Fingers lift a 14 kg vacuum cleaner by the underside of its hollow handle. This piece closes that underside. Sizes in mm: x across, y to the rear, z up.
- The channel between the handle's walls is about 28 wide at y = −54, 22.5 at y = −10 and 19 at y = 33.
- Two bosses in the handle end at (0, −46, 153) and (0, 22, 157.3). Each takes a 2.9 × 6.5 screw from below, with a head 5.5 across and 2.4 high.
- A 1.4 mm rib runs along the middle between them. Its lower edge is at z = 153.3 at y = 0 and rises 3.5° to the rear.
- The underside lies flush with the handle's edges near the middle: z = 151.5 at y = 0, on the same slope as the rib. Toward the ends the edges curve down below it, to z = 146 at y = −58 and 149 at y = 43.
- The hand pulls up with 140 N, briefly 450 N.
- No screw head may touch the fingers.
- Yearly need: 200,000.

Most of the hand's pull lands on this piece, so it should pass the load on, not span the channel. I make it a shallow tray, 4.5 mm deep with 1.8 mm walls. Its floor then meets the handle's rib at z = 153.3, and the rib backs it between the screws.

The outline follows the channel: round ends of 12.8 and 9.1 mm radius joined by straight sides, about 109 mm long. It drops in without touching the walls. The lower edges are rounded for the fingers.

Two pockets take the screws. Each has a 1.8 mm seat against the handle's boss. The pockets are 2.5 to 2.7 mm deep at their centres, so the brief's 2.4 mm heads would sit only 0.1 to 0.3 mm below the surface. A finger pad under load bulges further than that into a 6 mm pocket. So each seat has a 90° countersink 5.7 mm wide, and I ask the lead engineer to change the two screws to countersunk ones, also 2.9 × 6.5; the brief's flat-seated heads don't suit these seats. The handle's bosses stay as they are. A countersunk head stands about 0.3 mm proud of its seat, so it lies 2.2 to 2.4 mm below the surface. To touch it, a pad would have to bulge into nearly half a ball, of (3² + 2.2²) / (2 × 2.2) = 3.1 mm radius, far tighter than a finger pad rounds. The boss holds 6.5 − 0.3 − 1.8 = 4.4 mm of thread.

It is PP, injection-moulded with a straight pull; nothing in the shape needs a slide.

The part in CadQuery (millimetres):

```python
"""Grip insert."""

import math
import cadquery as cq

DRAFT, SLIGHT = 1, 0.6  # as a rule; on ribs and in bores
SMALL, SINK = 2.9, 5.7  # the countersunk screw, and the mouth of its countersink
GRIP_ENDS, GRIP_TILT, GRIP_Z, GRIP_H, GRIP_WALL = [(-54, 12.8), (33, 9.1)], 3.5, 156, 4.5, 1.8
GRIP_BOSSES = [(0, -46, 153), (0, 22, 157.3)]
TILT = math.radians(GRIP_TILT)
INSERT = cq.Plane(origin=(0, 0, GRIP_Z), xDir=(-1, 0, 0), normal=(0, math.sin(TILT), -math.cos(TILT)))  # faces down


def tan(angle):
    return math.tan(math.radians(angle))


def post(d, z0, z1, draft=SLIGHT, at=(0, 0)):
    """A drafted round: d across at z0, wider toward z1."""
    x, y = at
    h = abs(z1 - z0)
    cone = cq.Solid.makeCone(d / 2, d / 2 + h * tan(draft), h, cq.Vector(x, y, z0), cq.Vector(0, 0, z1 - z0))
    return cq.Workplane(obj=cone)


def grip_skin(inset):
    (y0, r0), (y1, r1) = GRIP_ENDS
    lean = math.asin((r0 - r1) / (y1 - y0))
    r0, r1 = r0 - inset, r1 - inset
    front = (r0 * math.cos(lean), y0 + r0 * math.sin(lean))
    rear = (r1 * math.cos(lean), y1 + r1 * math.sin(lean))
    return (
        cq.Workplane(INSERT)
        .moveTo(*front)
        .lineTo(*rear)
        .threePointArc((0, y1 + r1), (-rear[0], rear[1]))
        .lineTo(-front[0], front[1])
        .threePointArc((0, y0 - r0), front)
        .close()
        .extrude(GRIP_H - inset, taper=GRIP_TILT + DRAFT)
        .faces(cq.selectors.DirectionMinMaxSelector(INSERT.zDir))
        .edges()
        .fillet(GRIP_H - 0.5 - inset)
    )


def make_grip_insert():
    insert = grip_skin(0).cut(grip_skin(GRIP_WALL))
    below = cq.Workplane(INSERT).workplane(offset=GRIP_H - 1).rect(200, 200).extrude(50)
    for x, y, z in GRIP_BOSSES:  # screw pockets
        insert = (
            insert.union(post(9, z, z - 9, at=(x, y)).cut(below))
            .cut(post(6, z - GRIP_WALL, z - 9, DRAFT, (x, y)))
            .cut(post(SMALL + 0.4, z, z - 9, at=(x, y)))
            .cut(post(SINK, z - GRIP_WALL, z, -45, (x, y)))  # keeps the head away from the fingers
        )
    return insert


result = make_grip_insert()
```
